Inside a small air valve, this part carries the rubber disc that shuts the supply, 9 mm in diameter and 1 mm thick, against a raised seat of 4 mm. It moves in a 15 mm bore, with air passing around it, and a plunger pushes it up to 2.7 mm down from the seat. Below lies a flat stop, 6.5 mm under the seat, with a 6 mm pocket in it, 11.5 mm deep. A spring in the pocket, 5.5 mm outside and 9.5 mm long when free, pushes the part shut; it must stay compressed and never get shorter than 4 mm. Dry air or nitrogen at up to 6.9 bar surrounds it. A year takes 450.

It is a mushroom: a head that holds the rubber and a stem that slides in the pocket and presses on the spring. All of it is round, so it is turned from free-cutting brass, which doesn't rust.

The 11 mm head leaves 2 mm all round for the air. A recess of 9.1 mm, 0.6 deep, locates the glued rubber, which stands 0.4 mm proud so that only rubber meets the seat. At 2.9 mm thick, the head can drop 3.2 mm before it lands on the stop, half a millimetre more than the plunger asks.

The stem is 5.9 mm thick, a sliding fit in the 6 mm pocket, and 6.5 mm long. With the valve shut, 3.3 mm of it is still guided and the spring is 8.2 mm long, so it keeps pushing. Even with the head down on the stop, the spring is 5 mm long.

The part in OpenSCAD (millimetres):

```openscad
// Poppet.

$fn = 96;

FACE_RECESS = 9.1;
FACE_SUNK = 0.6;
POPPET_D = 11;
POPPET_T = 2.9;
POPPET_STEM_D = 5.9;
POPPET_STEM_L = 6.5;
eps = 0.01;

// A cylinder on the z axis, between two heights.
module boss(d, z0, z1) {
    translate([0, 0, min(z0, z1)])
        cylinder(d = d, h = abs(z1 - z0));
}

difference() {
    union() {
        boss(POPPET_D, 0, POPPET_T);
        boss(POPPET_STEM_D, eps, -POPPET_STEM_L);
    }
    boss(FACE_RECESS, POPPET_T + eps, POPPET_T - FACE_SUNK);
}
```
